- Protects a servo's lead where it leaves the housing. Users tug and bend the lead, and splashes must stay out.
- Datum: the lead's axis at the housing's outer end face, x inward, z up.
- Lead: three wires side by side, each 1.4 mm across.
- Housing: a notch 5.8 mm wide in a wall up to 2 mm thick, from its roof at z = 1.4 down to the housing joint, which shows outside at z = -1.92. The lower cover closes the notch from below: its lip reaches z = -1.4, which leaves 2.8 mm, centred on the axis. Between the lip and the outer face, the joint's 0.7 mm O-ring lies on the cover's rim and presses on the strain relief from below.
- Inside, a circuit board starts at x = 4.4.
- It goes in by hand before the cover closes, with the wires already through it.
- 5,000 a year.

Closing the cover should do the clamping, so the neck is 0.08 mm oversize on every side of the 5.8 x 2.8 mm that the notch and the cover's lip leave. The squeeze passes to the wires, whose three joined holes are 0.15 mm under the wire's size.

Behind the wall, ears 7.6 mm wide overlap the notch by 0.9 mm a side and take a pull on the lead. They are 1 mm thick and end 1.4 mm before the board.

Outside, a 6.6 x 4.4 mm collar covers the notch. It sits 0.6 mm below the lead's axis, so it also covers the housing joint. It tapers into a 5.8 x 3.5 mm sleeve that ends 6.6 mm from the face and spreads the bend.

NBR is soft enough to seal and withstands grease. It is pressed between two mould halves round a blade that forms the wires' way.

The model, in CadQuery:

```python
"""Strain relief."""

import cadquery as cq

case_wall = 2
sleeve_l, sleeve_w, sleeve_h, sleeve_r, sleeve_drop = 6.6, 5.8, 3.5, 0.6, 0.3
collar_w, collar_h, collar_t, collar_taper, collar_drop = 6.6, 4.4, 1.2, 1, 0.6
neck_h, ear_w, ear_t, neck_squeeze, wire_squeeze = 2.8, 7.6, 1, 0.08, 0.15
wire_d = 1.4


def lead_way():
    """Three joined holes that are tight on the lead's wires."""
    return (
        cq.Sketch()
        .rarray(wire_d, 1, 3, 1)
        .circle((wire_d - wire_squeeze) / 2)
        .reset()
        .rect(2 * wire_d, wire_d / 2)
        .clean()
    )


# Sleeve and collar
sleeve = cq.Sketch().rect(sleeve_w, sleeve_h).vertices().fillet(sleeve_r).reset()
sleeve = sleeve.moved(cq.Location((0, -sleeve_drop, -collar_t - collar_taper)))
collar = cq.Sketch().rect(collar_w, collar_h).vertices().fillet(sleeve_r).reset()
collar = collar.moved(cq.Location((0, -collar_drop, -collar_t)))
part = (
    cq.Workplane("YZ")
    .placeSketch(sleeve)
    .extrude(collar_t + collar_taper - sleeve_l)
    .union(cq.Workplane("YZ").placeSketch(collar, sleeve).loft())
    .union(cq.Workplane("YZ").placeSketch(collar).extrude(collar_t))
)

# Neck, which the case's notch and the cover's lip squeeze onto the wires, and the ears that take a pull on the lead
neck = cq.Workplane("XY").box(
    case_wall, sleeve_w + 2 * neck_squeeze, neck_h + 2 * neck_squeeze, centered=(False, True, True)
)
ears = cq.Workplane("XY", origin=(case_wall, 0, 0)).box(
    ear_t, ear_w, neck_h + 2 * neck_squeeze, centered=(False, True, True)
)
wires = (
    cq.Workplane("YZ", origin=(-sleeve_l, 0, 0))
    .placeSketch(lead_way())
    .extrude(sleeve_l + case_wall + ear_t)
)

result = part.union(neck).union(ears).cut(wires)
```
